Hands must be kept from above out of the place where a laser cutter's pallet chain turns round its rear idler; the chain's centre line runs 15 mm above a flat steel cap on the bed's wall, and the pallets' dogs, which engage the chain, reach 20 mm above that line. Measured forward from the idler's axis and outward from the chain's middle plane, the cap begins 23 mm out and has M6 threads 58 mm out, at -45 and +315 mm; a cover's back stands at -83 mm and a step of the bed at +355 mm. The chain is 23 mm wide over its pins and reaches back to -81 mm when fully tensioned, the pallet's side passes 17 mm inward of the middle plane and needs 10 mm of free space, and 120 guards are made a year.

A roof over the chain can only stand on the cap beside it, so the guard is a Z in section: a foot on the cap, an upright, and a roof that reaches inward. Two bends in 2 mm DC01 sheet make it, with no welding.

The roof's underside lies 43 mm above the cap. The dogs reach 35 mm, so they pass with 8 mm to spare. Its inner edge ends 7 mm inward of the chain's middle plane, which keeps the required 10 mm from the pallet. That leaves about 4 mm of the chain's width bare from above, and fingers can reach in past the edge to the idler. So the guard alone doesn't keep hands out: a fence must keep people away from the pallets while the chain runs. The model doesn't have this fence yet, and the chain mustn't run until it stands. It is asked of the loading station's designer: 2 m high, round the station and the bed's rear end, 1 m from the pallets, with a gate that stops the chain when it opens. It must start so far ahead of the idler that no arm reaches the idler from beside the bed. The brake stops the pallets from 570 mm/s in about 110 mm, so within 0.4 s; a person walks some 0.6 m in that time, so 1 m is enough. The button that releases an exchange stands 1.3 m from the pallets, and so outside the fence. The upright stands outside the chain, about 25 mm from its pins.

Lengthwise the guard runs from -81 to +351 mm. At full take-up the chain's rear comes level with its end, and it stays 2 mm from the cover's back and 4 mm from the step. Two screws from above hold it, so it comes off easily to reach the chain. Powder coating protects it.

CAD program (OpenSCAD, mm):

```openscad
// Near idler guard, drawn on the machine's far side and mirrored to the near one.
// x = 0 is the machine's front, y = 0 its middle and z = 0 the floor; x points forward.
// The idler's axis lies at x = -4665.4, the chain's middle plane at y = -892 and the cap's top at z = 680.

$fn = 96;

T = 2;  // sheet of all covers, bent at an inside radius of T
REAR_X = [-4750, -4310];
PLATE = 12;
BED_X = [-4736, -20];
STEP_X = REAR_X[1];  // behind it the walls are low
WALL_Y = [915, 1100];
TAIL_Z = 668;
PALLET_W = 1750;
PITCH = 19.05;
SPROCKET_N = 19;
SPROCKET_R = PITCH / 2 / sin(180 / SPROCKET_N);
SHAFT_Z = 637.5;
RUN_Z = [SHAFT_Z + SPROCKET_R, SHAFT_Z - SPROCKET_R];
DOG_Z = [-35, 20];
PALLET_GAP = 10;  // from a passing pallet to the guard
IDLER_SHIELD_X = BED_X[0] - 10;
CLEAR_6 = 6.6;  // ISO 273
IDLER_GUARD_SCREWS = [for (x = [-4710, -4350]) [x, 950, TAIL_Z + PLATE + T]];
eps = 0.1;

// A right-angled corner p rounded to radius r; u and v point along its sides,
// to the previous and to the next point of the outline.
function bend(p, u, v, r) =
    [for (i = [0 : $fn / 4])
        let (a = 360 * i / $fn)
        p + r * (u + v) - r * (v * cos(a) + u * sin(a))];

module drill(places, d, depth) {
    for (p = places)
        translate(p - [0, 0, depth + eps])
            cylinder(d = d, h = depth + 2 * eps);
}

// The guard's section: y to the right, z up
module section() {
    foot = TAIL_Z + PLATE;
    top = RUN_Z[0] + DOG_Z[1] + 10;
    wall = WALL_Y[0] + 15;
    lip = PALLET_W / 2 + PALLET_GAP;

    polygon(concat(
        [[965, foot + T]],
        bend([wall, foot + T], [1, 0], [0, 1], T),
        bend([wall, top], [0, -1], [-1, 0], 2 * T),
        [[lip, top], [lip, top - T]],
        bend([wall - T, top - T], [-1, 0], [0, -1], T),
        bend([wall - T, foot], [0, 1], [1, 0], 2 * T),
        [[965, foot]]
    ));
}

// roofs the idler and the chain's upper run behind the bed's step
module far_idler_guard() {
    difference() {
        translate([IDLER_SHIELD_X, 0, 0])
            rotate([90, 0, 90])
                linear_extrude(height = STEP_X - 4 - IDLER_SHIELD_X)
                    section();
        drill(IDLER_GUARD_SCREWS, CLEAR_6, T);
    }
}

mirror([0, 1, 0]) far_idler_guard();
```
